Grippers bolt to this turning plate on a pneumatic rotary unit, 30,000 a year. They expect a 60 h9 rim, a 28 H9 recess, and eight M6 threads and a 4 H9 pin hole on a 43 mm circle, in a face 13 mm above the top of the bearing that carries it. That bearing's inner ring has a 30 mm bore and is 34 mm across. Inside it, 2 mm down, ends the driving shaft, whose 32 mm collar bears against the ring from below, with four M4 threads on a 20 mm circle and a 3 mm pin standing 4 mm out at 45° on that circle. A fixed ring with a 39 mm opening rises 2 mm above the bearing. The drive gives 3.7 N m; the load may be 147 N radial, 137 N axial or 4 N m of tilt, and two 4 mm tubes pass through the middle.

Everything but the holes is round, so it is turned from a sawn slug of 6061-T6 and anodised. Rim, recess and pin hole are cut to 59.95, 28.04 and 4.02 mm, which allows 0.01 for the coating.

A neck of 29.98 x 1.7 mm centres the plate in the bearing. The 33 mm hub rests on the inner ring, and the neck ends 0.3 mm above the shaft, so the screws clamp the ring between hub and shaft. At 1.2 N m each M4 screw pulls about 1.5 kN. Friction at a radius of 16 mm then holds 4 × 1500 × 0.15 × 0.016 = 14 N m, so the pin only sets the angle and its hole can be 3.1 mm.

The flange is 10 mm thick and runs 1 mm above the fixed ring. Its M6 threads go right through, so longer screws would touch that ring. The recess is 6 mm deep, with counterbores for the screw heads, and the hollow is 9 mm.

The part in build123d (millimetres):

```python
"""Table, neck down: z = 0 is the neck's lower end, 1.7 below the top of the bearing.

SMALL_Y, LARGE_Y, PINION_TOP, TABLE_Y and TABLE_TOP are heights over the unit's base. The pinion is the driving shaft.
"""

import math
from build123d import *

LEAD_IN = 0.3
HOLLOW_D = 9
SMALL_Y = 4.5
LARGE_BORE = 30
LARGE_W = 7
LARGE_Y = 34
HEAD_L = 5
HEAD_FROM = LARGE_Y - SMALL_Y
PINION_L = HEAD_FROM + HEAD_L
HUB_M = 4
HUB_PCD = 20
HUB_SCREWS = 4
HUB_GRIP = 4.2
HUB_GAP = 0.3  # the table stands off the shaft's end, so that its screws always clamp the inner ring against the shaft's collar
PIN_D = 3
PIN_ANGLE = 45
PIN_OUT = 4
PIN_SLIP_D = PIN_D + 0.1
PIN_SLIP_L = PIN_OUT - HUB_GAP + 0.5
TABLE_D, TABLE_T, TABLE_TOP, TABLE_CHAMFER = 59.95, 10, 54, 1
PINION_TOP = SMALL_Y + PINION_L
TABLE_Y = PINION_TOP + HUB_GAP
TABLE_L = TABLE_TOP - TABLE_Y
TABLE_NECK_D, TABLE_NECK_L, TABLE_HUB_D = LARGE_BORE - 0.02, LARGE_Y + LARGE_W - TABLE_Y, 33  # seats on the inner ring
TABLE_RECESS_D, TABLE_RECESS_L = 28.04, 6
LOAD_M, LOAD_PCD, LOAD_HOLES = 6, 43, 8
LOAD_PIN_D, LOAD_PIN_L = 4.02, 5
CLEARANCE = {3: 3.4, 4: 4.5}
CAP_SEAT_D = 7.5


def on_circle(pcd, angles):
    return [(pcd / 2 * math.cos(math.radians(a)), pcd / 2 * math.sin(math.radians(a))) for a in angles]


HUB_HOLES = on_circle(HUB_PCD, [k * 360 / HUB_SCREWS for k in range(HUB_SCREWS)])
PIN_HOLE = on_circle(HUB_PCD, [PIN_ANGLE])[0]
TABLE_HOLES = on_circle(LOAD_PCD, [(k + 0.5) * 360 / LOAD_HOLES for k in range(LOAD_HOLES)])
LOAD_PIN_HOLE = (LOAD_PCD / 2, 0)


def half_section(*points, plane=Plane.XZ):
    """The face that is revolved, as (radius, height) corners."""
    with BuildSketch(plane) as sketch:
        with BuildLine():
            Polyline(*points, close=True)
        make_face()
    return sketch.sketch


underside, floor = TABLE_L - TABLE_T, TABLE_L - TABLE_RECESS_L
with BuildPart() as table:
    revolve(half_section(
        (HOLLOW_D / 2, 0), (TABLE_NECK_D / 2 - LEAD_IN, 0), (TABLE_NECK_D / 2, LEAD_IN), (TABLE_NECK_D / 2, TABLE_NECK_L),
        (TABLE_HUB_D / 2, TABLE_NECK_L), (TABLE_HUB_D / 2, underside), (TABLE_D / 2, underside), (TABLE_D / 2, TABLE_L),
        (TABLE_RECESS_D / 2, TABLE_L), (TABLE_RECESS_D / 2, floor), (HOLLOW_D / 2, floor)), Axis.Z)
    recess_rim, outer_rim = table.edges().filter_by(GeomType.CIRCLE).group_by(Axis.Z)[-1].sort_by(SortBy.RADIUS)
    chamfer(outer_rim, TABLE_CHAMFER)
    chamfer(recess_rim, LEAD_IN)
    with Locations((0, 0, TABLE_L)):
        with Locations(TABLE_HOLES):
            Hole(LOAD_M / 2)
        with Locations(LOAD_PIN_HOLE):
            Hole(LOAD_PIN_D / 2, LOAD_PIN_L)
    with Locations((0, 0, floor)), Locations(HUB_HOLES):
        CounterBoreHole(CLEARANCE[HUB_M] / 2, CAP_SEAT_D / 2, floor - HUB_GRIP)
    with Locations(PIN_HOLE):
        Hole(PIN_SLIP_D / 2, PIN_SLIP_L)

result = table.part
```
